- Tells the installer which wire colour goes in which slot, for two common wiring schemes, on the side of a network jack.
- Datum: lower front corner of the jack's flat side, which is 16.6 mm long and 8.3 mm high. Above that the surface turns inwards.
- A strip of the side between 1.9 and 3.1 mm up is set back by 0.1 mm. From 12.9 to 15.4 mm from the front it is an open gap, up to 1.9 mm deep.
- A joint runs up the side at 15.4 mm from the front. Behind it lies the snapped-on rear cover, which can shift back by 0.1 mm.
- The four wire slots stand above the side at 2.0, 5.8, 9.6 and 13.4 mm from the front.
- Neighbouring jacks sit about 2.5 mm away, and jacks are drawn out past each other.
- Handled with bare fingers during wiring; then indoors at -10 to 60 °C.
- Two per jack, so 4,000,000 a year.

The colours must stand under their slots, so the label is 15.0 mm long and spans all four. Its height of 4.8 mm gives each of the two schemes a line of 2.4 mm. Its upper edge ends 0.2 mm below the line where the side turns inwards, since film stuck over that edge would lift.

Printed self-adhesive PET film carries many colours at once, which moulded marks cannot. At 0.1 mm thick it adds almost nothing to the jack's width.

The face that holds the label is 15.4 mm long, up to the joint, and 5.2 mm high, above the strip that is set back. The label sits from 0.2 to 15.2 mm from the front and from 3.3 to 8.1 mm up, which leaves 0.2 mm of the face clear all round. One of 15.6 x 6.4 mm, with lines of 3.2 mm, would be too large. Its lowest 1.2 mm would hang over the strip and end at that strip's lower edge, where fingers or a passing jack can catch it and peel the film; its rear end would also cross the joint to the rear cover.

The outline is a plain rectangle with 0.2 mm corner radii, which an etched flexible die on a rotary press cuts from the printed web.

CAD program (CadQuery, mm):

```python
"""Label. The origin is the middle of its glued face, 7.7 mm behind and 5.7 mm above
the datum on the jack's side. X runs along the side, Y up and Z outwards."""

import cadquery as cq

LABEL_L = 15.0
LABEL_H = 4.8
LABEL_T = 0.1
LABEL_R = 0.2

result = (
    cq.Workplane("XY")
    .rect(LABEL_L, LABEL_H)
    .extrude(LABEL_T)
    .edges("|Z")
    .fillet(LABEL_R)
)
```
